- Job: carry one planet wheel of a slow planetary stage, at 36 mm from the main axis. Three in each actuator, 4,500 a year.
- Datum: the upper face of the carrier, a steel disc 8 mm thick with a reamed 10 mm hole for each pin.
- The wheel turns on a needle cage, 12 x 16 x 18 mm, whose needles run directly on this part. The cage starts 2.1 mm above the datum and needs 0.2 mm of play along the axis.
- A 4 mm cover plate lies on top of the pins. One M5 x 12 countersunk screw holds it to each.
- Load: 66 N m on the carrier, shared by three, which is 611 N sideways at 11 mm above the datum, in both directions.
- Greased, and never taken apart in service.

Needles roll straight on the pin, so its surface must be hard and true: case-hardening steel, turned, hardened and ground. The track is 12 mm, ground to h5, 11.992 to 12.000 mm, as the cage asks. With the 0.04 mm of clearance that a plain bush gets, it would measure 11.96 mm, and the extra play would leave the load on fewer needles. The thread is plugged during hardening so that it stays tough.

The foot is 10.03 mm in diameter and 8 mm long, a press fit through the full thickness of the carrier. Even if the cover plate gave no help, 611 N at 11 mm would bend it with only about 70 MPa.

A collar 18 mm across and 2.1 mm thick seats on the carrier when the pin is pressed home, and sets the cage's height. The pin's top lies at 20.3 mm, so the 18 mm cage has 18.2 mm between collar and plate.

The M5 thread is 13 mm deep, and its drilled hole ends above the carrier's face, so the pressed foot stays solid.

The part in CadQuery (millimetres):

```python
"""Planet pin."""

import cadquery as cq

PRESS = 0.03
TAP_DRILL = {2: 1.6, 2.5: 2.05, 3: 2.5, 4: 3.3, 5: 4.2, 6: 5, 8: 6.8, 10: 8.5, 12: 10.2}
FACE, END_PLAY = 18, 0.1
CARRIER_T = 8
FLOAT_T = 2
PIN_D = 12  # the needles' track, ground to h5
PIN_SEAT = 10
PIN_TAP = 13
PIN_TOP = FLOAT_T + FACE + 3 * END_PLAY
EDGE = 0.5

seat_r = (PIN_SEAT + PRESS) / 2
collar_r = 18 / 2
collar_top = FLOAT_T + END_PLAY
PIN_LINE = [
    (seat_r - EDGE, -CARRIER_T),
    (seat_r, -CARRIER_T + EDGE),
    (seat_r, 0),
    (collar_r - EDGE, 0),
    (collar_r, EDGE),
    (collar_r, collar_top - EDGE),
    (collar_r - EDGE, collar_top),
    (PIN_D / 2, collar_top),
    (PIN_D / 2, PIN_TOP - EDGE),
    (PIN_D / 2 - EDGE, PIN_TOP),
]


def tapped(d, depth):
    """A blind hole that goes down from z = 0 and ends in the drill's point, with a thread of diameter d over the core."""
    core = TAP_DRILL[d] / 2
    low = depth + 3 * (d - 2 * core)
    line = [(0, 1), (0, -low - 0.6 * core), (core, -low), (core, -depth), (d / 2, -depth), (d / 2, 1)]
    return cq.Workplane("XZ").polyline(line).close().revolve(360, (0, 0), (0, 1))


pin = (
    cq.Workplane("XZ")
    .polyline([(0, -CARRIER_T), *PIN_LINE, (0, PIN_TOP)])
    .close()
    .revolve(360, (0, 0), (0, 1))
    .cut(tapped(5, PIN_TAP).translate((0, 0, PIN_TOP)))
)

result = pin
```
